- Closes one end of a ball-guided carriage in a U-shaped rail, turns its balls round and spreads grease.
- Origin on the drive screw's axis (16 mm screw), y toward the carriage's table.
- 6.35 mm balls leave the track at (±30.5, −11) and return through 6.8 mm bores at (±20.5, −11), at 0.5 m/s. A half-round insert, radius 3.7 and 8.7 mm long, forms the inside of each turn.
- Carriage: M3 threads at (±24, 0); 3.1 mm holes, 3 mm deep, at (±24, 10). Steel sleeves, 5 x 12 mm, carry the screw force through the cap.
- Rail: channel 62 mm wide, floor at y −21; a 2 mm slot behind each track reaches x ±36.
- M6 grease port at (15.5, 9).
- A 0.8 mm ball-retaining wire hooks over the outer face at y −11.
- End stop: a ring, 18 to 25 mm, presses with up to 3.2 kN.
- 800 a year.

The curved ball paths decide the process: at 800 a year a mould forms them at once, where milling would need ball cutters in deep pockets. Acetal slides well against steel balls and stands grease.

- The cap is 59 x 34.5 x 12 mm, so it clears the channel and matches the sleeves' length.
- Each turn has a 5 mm radius, half the 10 mm between track and return bore.
- A 1.5 mm scoop reaches to x 34.6 in the rail's slot. Its tip lies outside the balls, which end at 33.7, and lifts them off the track.
- The outer side is cored to mostly 1.6 mm walls and a 2 mm floor, for even cooling, with 0.7 degrees of draft. The bridge above the screw's bore stays solid, 14.5 − 10 = 4.5 mm thick; it cools last and may sink or hold voids, so the mould's gate belongs on its top edge, where the holding pressure can feed it as it shrinks.
- The wall round the screw's bore takes the end stop: 3,200 / (π × (11.6² − 10²)) = 29.5 MPa at most.
- Two 3 mm pegs locate it. Grooves 0.8 mm deep lead grease from the port to the screw and both turns.

The part in FreeCAD (millimetres):

```python
"""End cap, drawn finished. For the mould, set drilled_out to False: its holes are then cored small, for the drill."""

import math
import FreeCAD as App
import Part
from FreeCAD import Vector

PITCH = {3: 0.5, 4: 0.7, 5: 0.8, 6: 1.0}
REAM_STOCK = 0.2
LEAD_IN = 0.5
RACE_X = 30.5
RACE_Y = -11
TURN_R, RETURN_D = 5, 6.8
TURN_X, RETURN_X = RACE_X - TURN_R, RACE_X - 2 * TURN_R
INSERT_R, INSERT_L = 3.7, 8.7  # snug in its seat
WIRE_D = 0.8
WIRE_X = 35.2
WIRE_LEG = 7.8
WIRE_HOOK = 2
WIRE_SEAT = 1.4
UNDER_Y = -20
CAP_SCREW_X = 24
PEG_D, PEG_L, PEG_X, PEG_Y = 3, 2.5, 24, 10
CAP_W, CAP_TOP, CAP_T, CAP_R = 59, 14.5, 12, 1  # as thick as the sleeves are long
CAP_WALL, CAP_FLOOR, CAP_INSIDE_R, CAP_BORE, DRAFT = 1.6, 2, 0.5, 20, 0.7
LIP_R, LIP_FROM = 2.9, 4.3
SCOOP_W, SCOOP_X, SCOOP_FROM = 1.5, 34.6, 1.2  # it runs in the rail's relief, with its tip outside the balls' path
SLEEVE_D, SLEEVE_HOLE = 5, 4.92  # steel sleeves take the screws' force through the cap
NIPPLE_X = 15.5
NIPPLE_Y = 9
GREASE_W, GREASE_DEPTH, GREASE_FORK = 1.6, 0.8, (10, -11.5)
SIDES = (1, -1)


def both_sides(x, y):
    return [Vector(side * x, y, 0) for side in SIDES]


def rounded(centres, r, z=0):
    """A closed outline at height z, of equal arcs about the centres and the lines between them."""
    heading = centres[0] - centres[-1]
    start = math.degrees(math.atan2(heading.y, heading.x)) - 90
    turn = 360 / len(centres)
    arcs = [
        Part.makeCircle(r, centre + Vector(0, 0, z), Vector(0, 0, 1), start + i * turn, start + (i + 1) * turn)
        for i, centre in enumerate(centres)
    ]
    edges = []
    for arc, following in zip(arcs, arcs[1:] + arcs[:1]):
        line = Part.makeLine(arc.valueAt(arc.LastParameter), following.valueAt(following.FirstParameter))
        edges += [arc, line]
    return Part.Wire(edges)


def corner_centres(width, height, r, y):
    """Centres of a rounded rectangle's corners, counterclockwise; its middle is at (0, y)."""
    w, h = width / 2 - r, height / 2 - r
    return [Vector(w, y - h, 0), Vector(w, y + h, 0), Vector(-w, y + h, 0), Vector(-w, y - h, 0)]


def half_round(wire):
    """An outline on XY, right of the Y axis, swung over the top."""
    return Part.Face(wire).revolve(Vector(0, 0, 0), Vector(0, -1, 0), 180)


def turn_pocket():
    """Room for the balls' half turn and for the insert, about Y."""
    r, half = RETURN_D / 2, INSERT_L / 2
    sides = Part.makePolygon([
        Vector(TURN_R, r, 0),
        Vector(INSERT_R, r, 0),
        Vector(INSERT_R, half, 0),
        Vector(0, half, 0),
        Vector(0, -half, 0),
        Vector(INSERT_R, -half, 0),
        Vector(INSERT_R, -r, 0),
        Vector(TURN_R, -r, 0),
    ])
    arc = Part.Arc(Vector(TURN_R, -r, 0), Vector(TURN_R + r, 0, 0), Vector(TURN_R, r, 0)).toShape()
    return half_round(Part.Wire(sides.Edges + [arc]))


def turn_dome():
    r, half = TURN_R + RETURN_D / 2 + CAP_WALL, INSERT_L / 2 + 1.2
    points = [(0, -half), (r - 3, 0.4 - half), (r, 3.4 - half), (r, half - 3.4), (r - 3, half - 0.4), (0, half), (0, -half)]
    return half_round(Part.makePolygon([Vector(x, y, 0) for x, y in points]))


def grease_ways():
    """Grooves in the cap's inner face, from the nipple to the screw and, round the bore, to both turns."""
    port = Vector(NIPPLE_X, NIPPLE_Y, 0)
    fork = Vector(GREASE_FORK[0], GREASE_FORK[1], 0)
    ways = []
    for a, b in ((port, Vector(0, 0, 0)), (port, fork), *((fork, turn) for turn in both_sides(RETURN_X + 1, fork.y))):
        ways.append(Part.Face(rounded([a, b], GREASE_W / 2)).extrude(Vector(0, 0, GREASE_DEPTH)))
    return ways[0].multiFuse(ways[1:]).removeSplitter()


def drafted(centres, r, z0, z1, lean=1):
    """A rounded outline raised from z0 to z1; lean 1 narrows it upward, -1 downward."""
    narrow = r - (z1 - z0) * math.tan(math.radians(DRAFT))
    low, high = (r, narrow) if lean > 0 else (narrow, r)
    return Part.makeLoft([rounded(centres, low, z0), rounded(centres, high, z1)], True, True)


def cap_outline(inset=0.0):
    return corner_centres(CAP_W - 2 * inset, CAP_TOP - UNDER_Y - 2 * inset, CAP_R, (CAP_TOP + UNDER_Y) / 2)


def cap_coring():
    """The room that is cored out of the cap's outer side."""
    run = CAP_T * math.tan(math.radians(DRAFT))
    room = drafted(cap_outline(CAP_WALL), CAP_R, CAP_FLOOR, CAP_T, -1)
    bore = Part.makeCone(CAP_BORE / 2 + CAP_WALL + run, CAP_BORE / 2 + CAP_WALL, CAP_T)
    bridge = Part.Face(Part.makePolygon([
        Vector(-6, 0, 0),
        Vector(6, 0, 0),
        Vector(6 - run, 0, CAP_T),
        Vector(-6 + run, 0, CAP_T),
        Vector(-6, 0, 0),
    ])).extrude(Vector(0, CAP_TOP, 0))
    lugs = [
        drafted([Vector(side * (CAP_SCREW_X + 6), 0, 0), Vector(side * CAP_SCREW_X, 0, 0)], SLEEVE_D / 2 + CAP_WALL, 0, CAP_T)
        for side in SIDES
    ]
    boss = Part.makeCone(3 + CAP_WALL, 3 + CAP_WALL - run, CAP_T, Vector(NIPPLE_X, NIPPLE_Y, 0))
    domes = [turn_dome().translated(spot) for spot in both_sides(TURN_X, RACE_Y)]
    for solid in [bore, bridge, *lugs, boss, *domes]:
        room = room.cut(solid).removeSplitter()
    return room.makeFillet(CAP_INSIDE_R, [edge for edge in room.Edges if edge.CenterOfMass.z < CAP_FLOOR + 0.01])


def cap_lips():
    """The lips' inner ends lie within the cap."""
    return [
        drafted([Vector(side * RACE_X, RACE_Y, 0), Vector(side * (RACE_X - 1), RACE_Y, 0)], LIP_R, LIP_FROM, CAP_T)
        for side in SIDES
    ]


def cap_scoops(z0, z1, lean=1):
    """Both scoops as one bar through the cap; the turn pockets part them from it."""
    r = SCOOP_W / 5
    return drafted(corner_centres(2 * SCOOP_X, SCOOP_W, r, RACE_Y), r, z0, z1, lean)


def peg(spot):
    shank = Part.makeCylinder(PEG_D / 2, PEG_L - LEAD_IN, spot + Vector(0, 0, LEAD_IN - PEG_L))
    tip = Part.makeCone(PEG_D / 2 - LEAD_IN, PEG_D / 2, LEAD_IN, spot + Vector(0, 0, -PEG_L))
    return shank.fuse(tip)


drilled_out = True

run = CAP_T * math.tan(math.radians(DRAFT))
cap = drafted(cap_outline(), CAP_R, 0, CAP_T)
cap = cap.multiFuse([
    *cap_lips(),  # they reach into the rail's raceways
    cap_scoops(LIP_FROM, CAP_T - WIRE_SEAT),  # they pick the balls up along their path
    cap_scoops(SCOOP_FROM, LIP_FROM, -1),
]).removeSplitter()
cap = cap.cut(cap_coring())
cap = cap.cut(Part.makeCone(CAP_BORE / 2 - run, CAP_BORE / 2, CAP_T))
for spot in both_sides(TURN_X, RACE_Y):
    cap = cap.cut(turn_pocket().translated(spot))
cap = cap.cut(grease_ways())
cap = cap.multiFuse([peg(spot) for spot in both_sides(PEG_X, PEG_Y)]).removeSplitter()
for d, core, spots in (
    (SLEEVE_HOLE, SLEEVE_D - REAM_STOCK, both_sides(CAP_SCREW_X, 0)),
    (6, 6 - PITCH[6], [Vector(NIPPLE_X, NIPPLE_Y, 0)]),
):
    for spot in spots:
        if drilled_out:
            cap = cap.cut(Part.makeCylinder(d / 2, CAP_T, spot))
        else:
            cap = cap.cut(Part.makeCone(core / 2 - 0.1 - run, core / 2 - 0.1, CAP_T, spot))

# seats of the retainers' ends, which hook behind the wall
seat_w = WIRE_D + 0.2
for spot in both_sides(WIRE_X - WIRE_LEG / 2, RACE_Y):
    corner = spot + Vector(-WIRE_LEG / 2, -seat_w / 2, CAP_T - WIRE_SEAT)
    cap = cap.cut(Part.makeBox(WIRE_LEG, seat_w, WIRE_SEAT, corner))
hook_depth = WIRE_HOOK + WIRE_D / 2 + 0.1
for spot in both_sides(WIRE_X - WIRE_LEG, RACE_Y):
    corner = spot + Vector(-seat_w / 2, -seat_w / 2, CAP_T - hook_depth)
    cap = cap.cut(Part.makeBox(seat_w, seat_w, hook_depth, corner))

result = cap.removeSplitter()
Part.show(result)
```
